A centrifuge's control panel needs a firm, earthed backing, 2,000 a year, between a key film and a circuit board 8 mm behind it; keys take 5 N. From the middle of its 487x76 mm recess's lower edge, x right and y up, the keys are eight 14.5 mm squares from x -100.5 at 18.3 pitch, y 13; 14.5x9 at x 53, 71.3, 89.6 and 36x9 at x -182, all at y 10.5, 23, 35.5, 48; 18x9 at (110,10.5); and 15x15 at y 14 and 15x11 at y 33, both at x 196 and 215. The display's window is 155x28 at (-41.5,45), lamps sit at y 24, x -76, -21 and 15, M3 board fixings at (-212,30), (-150,30), (-116,12), (-48,24.5), (40,24), (108,32), (180,24) and (212,50), and M3 cover fixings at x ±231, y 22 and 54.

The film needs a flat, stiff ground and the board needs firm posts, so the backing is a flat 1.52 mm steel sheet, 482 x 75.5 mm, cut by laser. With 29 key openings of six sizes, a laser saves a press tool.

The sheet is bought galvanised. It needs no further coating, and its bare zinc gives the earth tab good contact. A 4 mm hole near the top edge takes the tab's stud.

Each key opening is 0.5 mm larger than its key on every side, so the keys can move without catching. The narrowest web between two keys is then 12.5 - 9 - 1 = 2.5 mm wide and still gives the film something to stick to.

Eight 4.2 mm holes take pressed-in standoffs for the board, and four 3 mm holes take studs for the cover. Both sit flush in front, so nothing lifts the film. Lamp light passes through 2.5 mm holes.

Two of the standoffs sit too near a key opening to be pressed in with its edge free. An M3 pressed-in standoff wants about 6 mm from its centre to an edge, but the one at (-48,24.5) has 24.5 - 13 - 7.25 - 0.5 = 3.75 mm and the one at (40,24) has 53 - 7.25 - 0.5 - 40 = 5.25 mm. Without support, they can bulge the edge toward the key and grip poorly. So the press's anvil has two fixed steel plugs, a close sliding fit in the 15.5 x 15.5 mm opening at (-45.6,13) and the 15.5 x 10 mm one at (53,23), which back the edges while the standoffs go in. The plugs stand 1.4 mm high, just under the sheet's 1.52 mm, so the punch clears them. A push-out test on first samples must still show that both standoffs hold.

CAD program (FreeCAD, mm):

```python
"""Panel plate."""

import FreeCAD as App
import Part
from FreeCAD import Vector

SHEET = 1.52
PANEL_W = 482
PANEL_H = 76
KEY_PITCH, KEY_ROWS = 18.3, (10.5, 23, 35.5, 48)
KEYS = ([(-100.5 + KEY_PITCH * i, 13, 14.5, 14.5) for i in range(8)]  # x, y, width, height
        + [(53 + KEY_PITCH * i, y, 14.5, 9) for i in range(3) for y in KEY_ROWS]
        + [(110, KEY_ROWS[0], 18, 9)] + [(-182, y, 36, 9) for y in KEY_ROWS]
        + [(x, y, 15, h) for x in (196, 215) for y, h in ((14, 15), (33, 11))])
LAMPS = [(-76, 24), (-21, 24), (15, 24)]
WINDOW_AT, WINDOW = (-41.5, 45), (155, 28)
PANEL_POSTS = [(-212, 30), (-150, 30), (-116, 12), (-48, 24.5), (40, 24), (108, 32), (180, 24), (212, 50)]
PANEL_STUDS = [(x, y) for x in (-231, 231) for y in (22, 54)]
PANEL_EARTH = (-180, 66.5)


def holes(d, depth, starts):
    return [Part.makeCylinder(d / 2, depth, Vector(x, y, 0)) for x, y in starts]


def rounded(size, r, centre):
    w, h = size
    x, y = centre
    box = Part.makeBox(w, h, SHEET, Vector(x - w / 2, y - h / 2, 0))
    return box.makeFillet(r, [e for e in box.Edges if e.BoundBox.ZLength > SHEET / 2])


def keys(grow):
    return [rounded((w + 2 * grow, h + 2 * grow), 1 + grow, (x, y)) for x, y, w, h in KEYS]


plate = rounded((PANEL_W, PANEL_H - 0.5), 2, (0, PANEL_H / 2 + 0.25))
cuts = [rounded(WINDOW, 1, WINDOW_AT)]
cuts += keys(0.5)
cuts += holes(2.5, SHEET, LAMPS)
cuts += holes(4.2, SHEET, PANEL_POSTS)  # plugs back the key openings beside (-48, 24.5) and (40, 24) in the press
cuts += holes(3, SHEET, PANEL_STUDS)
cuts += holes(4, SHEET, [PANEL_EARTH])

result = plate.cut(cuts)
Part.show(result)
```
